When a strain wave gear brakes, a thin oval bearing tries to walk off the shaft's cam with an estimated 80 N, and this small ring has to stop it. It sits loose on a 22 mm shaft in a gap 0.8 mm high: below it is the oval bearing's inner ring, whose chamfered bore reaches 13.15 mm from the axis on the long side and whose outside comes in to 13.1 mm on the short side; above it is a ball bearing whose inner ring turns with the shaft and ends at 23.8 mm diameter, while its shield and outer ring, from 24 mm outward, turn at another speed. One goes into each of 6,000 gears a year.

The ring must reach wide below and stay narrow above, so its section is a step. The lower flange is 27 mm across, which covers the oval ring by 0.35 mm even on the long side, past its chamfer. The upper hub is 23.7 mm across and meets only the ball bearing's inner ring. With the flange 0.5 mm thick, at least 0.25 mm of air stays below the shield and outer ring.

Overall height is 0.75 mm, leaving 0.05 mm of play in the gap, so the collar never holds the ball bearing off its shoulder. That height matters most, and the parted face is ground to it. The 22.1 mm bore drops over the shaft without a press.

It is C45, turned and parted from tube, since bar would send the whole middle to swarf. Tumbling takes off the burrs.

The part in CadQuery (millimetres):

```python
"""Cam collar. Captive under the upper ball bearing's inner ring; keeps the wave bearing on the cam when the gear brakes. Origin: the middle of its lower face."""

import cadquery as cq

LEAD_IN = 0.3
BEARING_W = 7
SHAFT_SEAL_W = 4.5
SEAL_SUNK = 0.2
SEAL_SEAT_DEPTH = SHAFT_SEAL_W + SEAL_SUNK
WEB_T = 0.8
LARGE_PLATE_T = 4
FLEX_H = 23.4
FLANGE_T = 2.4
RING_H = 14.1
INNER_RAISE = 1
SPLINE_H = 6
SMALL_H = 8
SMALL_BOSS_H = 7.5
SKIRT_H = 2.5
WAVE_W = 6
WAVE_SUNK = 0.2
BALL_ROW_H = FLEX_H - WAVE_SUNK - WAVE_W / 2  # above the flexspline's lower face
MOUNT_Z = 12
FLEX_Z = MOUNT_Z + LARGE_PLATE_T
RING_Z = FLEX_Z + FLANGE_T
INNER_Z = RING_Z + INNER_RAISE
SPLINE_Z = INNER_Z + RING_H
SMALL_Z = SPLINE_Z + SPLINE_H - SKIRT_H
OUTPUT_Z = SMALL_Z + SMALL_H
LENGTH = OUTPUT_Z + SMALL_BOSS_H
WAVE_Z = FLEX_Z + BALL_ROW_H
UPPER_BEARING_Z = LENGTH - SEAL_SEAT_DEPTH - WEB_T - BEARING_W
SHOULDER_D = 22
CAM_SHOULDER_D = 27
CAM_Z = WAVE_Z - WAVE_W / 2
KEEPER_BORE, KEEPER_HUB_D, KEEPER_T, KEEPER_PLAY = SHOULDER_D + 0.1, 23.7, 0.5, 0.05
KEEPER_H = UPPER_BEARING_Z - CAM_Z - WAVE_W - KEEPER_PLAY


collar = (
    cq.Workplane("XY")
    .circle(CAM_SHOULDER_D / 2)
    .extrude(KEEPER_T)
    .faces(">Z")
    .workplane()
    .circle(KEEPER_HUB_D / 2)
    .extrude(KEEPER_H - KEEPER_T)
    .faces(">Z")
    .workplane()
    .hole(KEEPER_BORE)
    .faces("<Z")
    .edges(cq.selectors.RadiusNthSelector(0))
    .chamfer(LEAD_IN)
)

result = collar
```
